Sheet-steel modules slide into a shelf bay with a little height to spare, and they must not rattle there. Two springs on top of each module press it down with 1 to 5 N apiece, so 40,000 are needed a year. Each lies in a pocket sunk 1.4 mm into the module's top, with a flat floor 12 mm wide and 47 mm long in the direction of travel. One 2 mm rivet holds it, 5.5 mm from the pocket's rear end, which enters the bay first. The bay's roof is normally 1.9 mm above the pocket's floor, but may come down to 1.4 mm. The spring must not catch on the roof's edge in either direction.

Less than 2 mm of height calls for a leaf. Stainless 301 spring strip, 0.2 mm thick and 10 mm wide, is pierced, bent and cut off in a progressive die.

An 8 mm foot takes the rivet. From there the leaf rises and falls at 8 degrees over two 18 mm ramps, so either direction of travel meets a gentle slope. The riveted foot goes in first and the free tip trails, resting on the pocket's floor, where it can slide as the bow flattens. The whole leaf is 43.7 mm long and stays inside the pocket.

The bow stands 2.7 mm high. Under the normal roof it is pressed by 0.8 mm and gives about 2.4 N. At the lowest roof it is pressed by 1.3 mm, for about 3.9 N and 390 MPa at the foot, which hard-rolled 301 bears.

The part in FreeCAD (millimetres):

```python
"""Case spring. A bowed leaf on the case's top that bears on the shelf; its foot leads into the bay."""

import math
import FreeCAD as App
import Part
from FreeCAD import Vector

LEAF_T = 0.2
LEAF_W = 10
LEAF_FOOT = 8
LEAF_RAMP = 18
LEAF_ANGLE = 8
LEAF_R = 2
RIVET_D = 2

angle = math.radians(LEAF_ANGLE)
run, rise = (LEAF_RAMP * f(angle) for f in (math.cos, math.sin))
half = LEAF_T / 2

# Sharp corners of the leaf's side profile, as (y, z)
heel_under = (half * math.tan(angle / 2), 0)
heel_over = (-half * math.tan(angle / 2), LEAF_T)
crest_under = (run, half + rise - half / math.cos(angle))
crest_over = (run, half + rise + half / math.cos(angle))
tip_under = (2 * run - half * math.sin(angle), half - half * math.cos(angle))
tip_over = (2 * run + half * math.sin(angle), half + half * math.cos(angle))

profile = [
    (-LEAF_FOOT, 0), heel_under, crest_under, tip_under,
    tip_over, crest_over, heel_over, (-LEAF_FOOT, LEAF_T),
]
points = [Vector(-LEAF_W / 2, y, z) for y, z in profile]
leaf = Part.Face(Part.makePolygon(points + points[:1])).extrude(Vector(LEAF_W, 0, 0))

# Each bend has LEAF_R inside and one leaf thickness more outside
for (y, z), radius in (
    (heel_over, LEAF_R),
    (heel_under, LEAF_R + LEAF_T),
    (crest_under, LEAF_R),
    (crest_over, LEAF_R + LEAF_T),
):
    corner = Vector(0, y, z)
    edge = min(leaf.Edges, key=lambda e: e.CenterOfMass.distanceToPoint(corner))
    leaf = leaf.makeFillet(radius, [edge])

rivet = Part.makeCylinder(RIVET_D / 2, 1, Vector(0, -LEAF_FOOT / 2, -0.5))

result = leaf.cut(rivet)
Part.show(result)
```
